A servo motor's encoder needs an enclosure, open at both ends, that also carries a signal module on top. From its front joint and the shaft axis (x to the right as seen from the front, y up): the motor's shield has a pilot of 137 mm, 3 mm high, and M5 threads at (71, -33.5), repeated every 90°, for screws 35 mm long that should enter 11 mm. The encoder is 58 mm across, on a plate reaching 50 mm from the axis, and extends back to 48.6 mm. A cover joins 32 mm back, with a 137.1 mm bore 3.3 mm deep and M4 screws at (70, 33), also every 90°, that enter 9 mm. The module's 28 mm foot stands 76.7 mm above the axis, centred on x = -15, 17.5 mm back, with four M3 on a 22.6 mm square and a harness passing through. A 1.5 mm rubber gasket seals the front; the cover and the foot bring their own seals. Outside, the housing carries on the motor's section: 155 mm across four lobes, with valleys between them, 73 mm from the axis, that leave room for the motor's mounting screws. IP64; 10,000 a year.

It is a short, hollow frame with screws in its corners, so I die-cast it in A380 and machine little beyond the joints, the module's seat and the threads.

In front, a bore of 137.1 mm takes the shield's pilot. A recess 1.2 mm deep holds the 1.5 mm gasket, which is squeezed by a fifth while the screws clamp metal on metal outside it. At the back the cover needs only centring, so the pilot is four 12° arcs in the valleys between the lobes, where the wall is solid.

The M5 heads sit in pockets 8 mm deep. That leaves 24 mm under the head, and 11 mm of a 35 mm screw for the shield.

The top wall is 4 to 5 mm thick, too thin for the module's M3 threads, which are 6.5 mm long. Ribs 6 mm wide stay under them, and the room opens up between. A 14 mm hole passes the harness.

The part in CadQuery (millimetres):

```python
"""Encoder housing."""

import cadquery as cq
from math import cos, radians, sin, sqrt, tan

HALF = 77.5
LOBE_HALF = 38.3
VALLEY = 51.5
LOBE_R, VALLEY_R = 4, 8
DRAFT, CORE_DRAFT = 1, 2
STOCK = 0.6
FRONT_L = 35
STACK_L = 40
REAR_L = 31
HOUSING_L = 32
STACK_AT = -FRONT_L
REAR_AT = STACK_AT - STACK_L
HOUSING_AT = REAR_AT - REAR_L
TIE_AT = (70, 33)
CASE_AT, CASE_HOLE, CASE_POCKET_R, CASE_POCKET = (71, -33.5), 5.5, 5.2, 8
COVER_THREAD = 9
ROOM_D = 135
WINDOW_NARROW = 23.5
WINDOW_TOP = 72.5
CASE_BAY = (57.5, 38, 4.8)
CASE_WINDOW = 25
THREAD_RIB, UNDER_RIB, LEAD_IN, PAD = 6, 66.5, 0.5, 76.7
PILOT_D, PILOT_BORE, PILOT_H, PILOT_PLAY, PILOT_ARC = 137, 133, 3, 0.1, 12
PILOT_SEAT_L = PILOT_H + 0.3
GASKET_ROOM = 1.2
GASKET_RIM = 1.5
GASKET_NOTCH = (65, 28)
SMALL_THREAD = 6.5
FOOT = 28
FOOT_SCREWS = 22.6
MODULE_X, MODULE_Y = -123.5, -15
CABLE_HOLE = 14


def turned(point, angle):
    """A point turned about the origin."""
    a = radians(angle)
    return (point[0] * cos(a) - point[1] * sin(a), point[0] * sin(a) + point[1] * cos(a))


def pinwheel(point):
    return [turned(point, 90 * k) for k in range(4)]


def flanks(point):
    """A point on each of the lobes' eight flanks."""
    return pinwheel(point) + pinwheel((point[0], -point[1]))


def foot_screws():
    return pinwheel((FOOT_SCREWS / 2, FOOT_SCREWS / 2))


def lean(depth, angle=DRAFT):
    return depth * tan(radians(angle))


def placed(tool, points, plane="XY"):
    """Copies of a solid at points of a plane."""
    return cq.Workplane(plane).pushPoints(points).eachpoint(lambda loc: tool.val().moved(loc), True)


def spun(profile):
    """The solid of revolution of (radius, z) points about z."""
    return cq.Workplane("XZ").polyline(profile).close().revolve(360, (0, 0, 0), (0, 1, 0))


def pin(d, z0, z1, angle=CORE_DRAFT):
    """A drafted round, d across at z0 and widening toward z1."""
    return spun([(0, z0), (d / 2, z0), (d / 2 + lean(abs(z1 - z0), angle), z1), (0, z1)])


def drafted(outline, z0, z1, angle):
    """An outline drawn out from z0 to z1, narrowing by the draft angle (widening, if that is negative)."""
    return cq.Workplane(obj=outline).toPending().extrude(z1 - z0, taper=angle).translate((0, 0, z0))


def tap_drill_depth(thread, pitch):
    return thread + 3 * pitch


def tapped(d, pitch, thread):
    """A blind tapped hole from z = 0 down, with its drill's point."""
    core, depth = (d - pitch) / 2, tap_drill_depth(thread, pitch)
    return spun([(0, 1), (d / 2, 1), (d / 2, -thread), (core, -thread), (core, -depth), (0, -depth - core * tan(radians(20)))])


def rounded_outline(corners):
    """A closed outline through (x, y, radius) corners."""
    points = [cq.Vector(x, y, 0) for x, y, _ in corners]
    arcs = []
    for i, (_, _, r) in enumerate(corners):
        p = points[i]
        back = (points[i - 1] - p).normalized()
        ahead = (points[(i + 1) % len(points)] - p).normalized()
        half = back.getAngle(ahead) / 2
        middle = (back + ahead).normalized() * (r / sin(half) - r)
        arcs.append((p + back * (r / tan(half)), p + middle, p + ahead * (r / tan(half))))
    edges = []
    for i, arc in enumerate(arcs):
        edges.append(cq.Edge.makeLine(arcs[i - 1][2], arc[0]))
        edges.append(cq.Edge.makeThreePointArc(*arc))
    return cq.Wire.assembleEdges(edges)


def lobes():
    """The body's section."""
    corners = [(HALF, -LOBE_HALF, LOBE_R), (HALF, LOBE_HALF, LOBE_R), (VALLEY, VALLEY, VALLEY_R)]
    return rounded_outline([(*turned((x, y), 90 * k), r) for k in range(4) for x, y, r in corners])


def slice_blank(length):
    """A cast slice of the body with stock on its front face, drafted toward the rear."""
    return drafted(lobes(), STOCK, -length, DRAFT)


def lobed_room(windows, bay, inset=0.0):
    """The hollow of a slice: round about the shaft axis, with a bay in each flank and windows (lobe, from, to, reach) into the lobes."""
    room_r, up = ROOM_D / 2 - inset, cq.Vector(0, 0, 1)
    openings = []
    for lobe, start, end, reach in windows:
        low, high, far = start + inset, end - inset, reach - inset
        corners = [(0, low), (far, low), (far, high), (0, high)]
        openings.append(rounded_outline([(*turned(p, 90 * lobe), 3 - inset) for p in corners]))
    for x, y in flanks(bay[:2]):
        openings.append(cq.Wire.makeCircle(bay[2] - inset, cq.Vector(x, y, 0), up))
    disc = cq.Face.makeFromWires(cq.Wire.makeCircle(room_r, cq.Vector(0, 0, 0), up))
    room = disc.fuse(*[cq.Face.makeFromWires(w) for w in openings]).clean().Faces()[0]
    mouths = [v for v in room.Vertices() if abs(v.Center().Length - room_r) < 0.01]
    return room.fillet2D(1.5 + inset, mouths).outerWire()


def windows(start, end, foot):
    """A window in each lobe. Under a foot that stands so far off the middle, ribs are left for its threads."""
    low, high, half = -foot - FOOT_SCREWS / 2, -foot + FOOT_SCREWS / 2, THREAD_RIB / 2
    top = [(low + half, high - half), (high + half, end) if foot > 0 else (start, low - half)]
    return [*[(lobe, start, end, WINDOW_TOP) for lobe in (0, 2, 3)], *[(1, *span, WINDOW_TOP) for span in top]]


def corner_pockets(at, r, floor, end):
    """Open pockets for screw heads in one corner of each lobe."""
    side, reach = 1 if at[1] > 0 else -1, 14
    outline = rounded_outline([(x, y, r) for x, y in pinwheel((reach, reach))])
    return placed(drafted(outline, floor, end, -3), pinwheel((at[0] + reach - r, at[1] + side * (reach - r))))


def pilot_cut(face, way, d, height):
    """What the lathe takes off a joint face that looks along way, and off the pilot that stands on it."""
    r, inner = d / 2, PILOT_BORE / 2 - 1
    steps = [(100, 0), (r, 0), (r, height - LEAD_IN), (r - LEAD_IN, height), (inner, height), (inner, height + 2), (100, height + 2)]
    return spun([(x, face + way * h) for x, h in steps])


def pilot_seat():
    """What the lathe takes off a front face: the rim round the gasket, and the seat for a pilot."""
    r = (PILOT_D + PILOT_PLAY) / 2
    return spun([(0, 2), (100, 2), (100, 0), (r + LEAD_IN + GASKET_ROOM, 0), (r, -GASKET_ROOM - LEAD_IN), (r, -PILOT_SEAT_L), (0, -PILOT_SEAT_L)])


def sector(inner, outer, start, end, z0, z1, angle):
    """A part of a ring, between two angles, narrowing from z0 to z1 by the draft angle."""
    slant = lean(abs(z1 - z0), angle)
    ring = spun([(inner, z0), (outer, z0), (outer - slant, z1), (inner + slant, z1)])
    near, far = (inner - 5, 0), (outer + 5, 0)
    corners = [turned(near, start), turned(far, start), turned(far, end), turned(near, end)]
    wedge = cq.Workplane("XY").polyline(corners).close().val()
    return ring.intersect(drafted(wedge, z0, z1, angle))


def top_plane(y, z):
    """The milled seat of a foot on a slice, z upward out of it."""
    return cq.Plane(origin=(y, PAD, z), xDir=(1, 0, 0), normal=(0, 1, 0))


def gasket_corners():
    """The outline inside a slice's rim, notched round the screws, as (x, y, radius)."""
    inset, slope = GASKET_RIM, (VALLEY - LOBE_HALF) / (HALF - VALLEY)
    (x, y), drop = GASKET_NOTCH, inset * sqrt(1 + slope**2)
    half = [(HALF - inset, y, 1.5), (x, y, 5), (x, LOBE_HALF + slope * (HALF - x) - drop, 1.5)]
    valley = VALLEY - drop / (1 + slope)
    lobe = [*[(u, -v, r) for u, v, r in reversed(half)], *half, (valley, valley, VALLEY_R)]
    return [(*turned((u, v), 90 * k), r) for k in range(4) for u, v, r in lobe]


def gasket_recess():
    return drafted(rounded_outline(gasket_corners()), STOCK, -GASKET_ROOM, 4)


def case_room(foot, inset=0.0):
    under_rib = [(1, WINDOW_NARROW - 8, WINDOW_NARROW + 3, UNDER_RIB)]
    return lobed_room(windows(-CASE_WINDOW, CASE_WINDOW, foot) + under_rib, CASE_BAY, inset)


def housing_room():
    """The housing's hollow, drawn from its narrow rear end to the front."""
    rear = case_room(MODULE_Y, lean(HOUSING_L + 2 * STOCK, CORE_DRAFT))
    return drafted(rear, -HOUSING_L - STOCK, STOCK, -CORE_DRAFT)


def encoder_housing_casting():
    casting = slice_blank(HOUSING_L + STOCK).cut(housing_room())
    # the cover's pilot stands in the four valleys
    pilot = sector(
        PILOT_BORE / 2,
        PILOT_D / 2 + STOCK + 0.2,
        45 - PILOT_ARC / 2,
        45 + PILOT_ARC / 2,
        -HOUSING_L - STOCK,
        -HOUSING_L - STOCK - PILOT_H,
        4,
    )
    for k in range(4):
        casting = casting.union(pilot.rotate((0, 0, 0), (0, 0, 1), 90 * k))
    return (
        casting.cut(gasket_recess())
        .cut(corner_pockets(CASE_AT, CASE_POCKET_R, -HOUSING_L + CASE_POCKET, -HOUSING_L - STOCK))
        .cut(placed(pin(CASE_HOLE, -HOUSING_L + CASE_POCKET, STOCK), pinwheel(CASE_AT)))
        .cut(placed(pin(CASE_HOLE, -HOUSING_L + COVER_THREAD, STOCK, 2.5), pinwheel(TIE_AT)))
        .cut(placed(pin(2.5, -HOUSING_L + COVER_THREAD, -HOUSING_L - STOCK, 1.8), pinwheel(TIE_AT)))
    )


housing = encoder_housing_casting().cut(pilot_seat()).cut(pilot_cut(-HOUSING_L, -1, PILOT_D, PILOT_H))
housing = housing.cut(
    cq.Workplane("XY", origin=(0, 0, -HOUSING_L))
    .pushPoints(pinwheel(TIE_AT))
    .circle(4 / 2)
    .extrude(COVER_THREAD, both=True)
)
# seat of the signal module
seat = top_plane(MODULE_Y, MODULE_X - HOUSING_AT)
housing = (
    housing.cut(cq.Workplane(seat).rect(FOOT + 2, 2 * HOUSING_L).extrude(2))
    .cut(cq.Workplane(seat).circle(CABLE_HOLE / 2).extrude(16, both=True))
    .cut(placed(tapped(3, 0.5, SMALL_THREAD), foot_screws(), seat))
)

result = housing
```
